A 4 kW motor stands on a 4 mm sheet deck and slides sideways to fit and tension its belts. M10 bolts come up through the deck into its feet, but no spanner reaches their heads once the deck is in the cabinet. This part holds the two bolts of one side, 140 mm apart, and slides with them. Each bolt is 35 mm long under its head.

Take the deck's underside, midway between the bolts, as datum. The slots are 11 mm wide and run across the line of the bolts; travel is 25 mm outward and 20 mm inward. The cabinet floor lies 50 mm below. The deck's rim stands 106 mm behind the datum, and a rubber mount begins 41 mm outward of the bolts' line. With the nuts off, the bolts must stay up in their slots. The belts' effective pull is 30 N·m / 62.5 mm = 480 N at the motor's peak torque. Two a machine, so 800 a year.

Nobody can hold the bolt heads, so the bar has to. It is a strip of 4 mm S235, cut by laser and folded at both ends, with two 10.2 mm holes 140 mm apart. The bolts are welded into them, and as each bar has two bolts in two slots, it can't turn either. Its flat top bears on the deck on both sides of each 11 mm slot.

The folded ends are legs that reach 42 mm down, 8 mm short of the floor. When the nuts come off, the bar drops those 8 mm and stands on the floor. The bolts still rise 35 − 4 − 4 − 8 = 19 mm above the deck, so the motor can be lifted off and set back over them.

The width is 25 mm. With the motor fully out, the mount is 41 − 25 = 16 mm from the bolts' line, which leaves 3.5 mm beside the bar. The length of 184 mm stays inside the deck's rim.

CAD program (build123d, mm):

```python
"""Bolt bar. It slides under the deck with two of the motor's bolts welded in; with the nuts off it stands on the floor, the bolts still in their slots."""

import math
from build123d import *

UP = (0, 0, 1)
BOTH = (-1, 1)
HOME = Location()
CUT = Mode.SUBTRACT
DECK_T = 4
DECK_DROP = 46
BOLT_BAR_L = 184
BOLT_BAR_W = 25
MOTOR_B = 140


def rounded_path(points, radii, closed=False):
    """Lines from point to point, with an arc at each corner that has a radius."""
    points, corners = [Vector(p) for p in points], []
    for k, (p, radius) in enumerate(zip(points, radii)):
        if not radius:
            corners.append((p, None, p))
            continue
        back, on = (points[k - 1] - p).normalized(), (points[(k + 1) % len(points)] - p).normalized()
        half = math.acos(back.dot(on)) / 2
        leg = radius / math.tan(half)
        corners.append((p + back * leg, p + (back + on).normalized() * (radius / math.sin(half) - radius), p + on * leg))
    edges = []
    for k, (start, middle, end) in enumerate(corners):
        if middle is not None:
            edges.append(Edge.make_three_point_arc(start, middle, end))
        following = corners[(k + 1) % len(corners)][0]
        if (closed or k < len(corners) - 1) and (following - end).length > 1e-6:
            edges.append(Edge.make_line(end, following))
    return edges


def prism(wires, z0, z1, mode=Mode.ADD, place=HOME, pierced=()):
    """Extrudes one outline, or each of several, from z0 to z1."""
    add([place * Pos(0, 0, z0) * Solid.extrude(Face(w, list(pierced)), (0, 0, z1 - z0)) for w in (wires if isinstance(wires, list) else [wires])], mode=mode)


def bosses(d, starts, direction, length, mode=Mode.ADD):
    add([Solid.make_cylinder(d / 2, length, Plane(Vector(p), z_dir=direction)) for p in starts], mode=mode)


def round_bar(d, z0, z1, centres=((0, 0),), mode=Mode.ADD):
    bosses(d, [(x, y, min(z0, z1)) for x, y in centres], UP, abs(z1 - z0), mode)


def holes(d, z0, z1, centres=((0, 0),)):
    round_bar(d, z0, z1, centres, CUT)


def bent_section(points, t, r=None):
    """The section of a folded sheet: the points run along one face, the metal lies to their left, r is the inside radius."""
    r, points = r or t, [Vector(p) for p in points]
    normals = [Vector(UP).cross((b - a).normalized()) for a, b in zip(points, points[1:])]
    far = [p + (a + b) * (t / (1 + a.dot(b))) for p, a, b in zip(points, normals[:1] + normals, normals + normals[-1:])]
    lefts = [a.cross(b).Z > 0 for a, b in zip(normals, normals[1:])]
    near_side = rounded_path(points, [0, *(r + t if left else r for left in lefts), 0])
    far_side = rounded_path(far, [0, *(r if left else r + t for left in lefts), 0])
    return Wire([*near_side, Edge.make_line(points[-1], far[-1]), *far_side[::-1], Edge.make_line(far[0], points[0])])


half, drop = BOLT_BAR_L / 2, DECK_T - DECK_DROP
with BuildPart() as bar:
    prism(bent_section([(half, drop), (half, 0), (-half, 0), (-half, drop)], DECK_T), -BOLT_BAR_W / 2, BOLT_BAR_W / 2, place=Plane.YZ.location)
    holes(10.2, -DECK_T, 0, [(0, s * MOTOR_B / 2) for s in BOTH])

result = bar.part
```
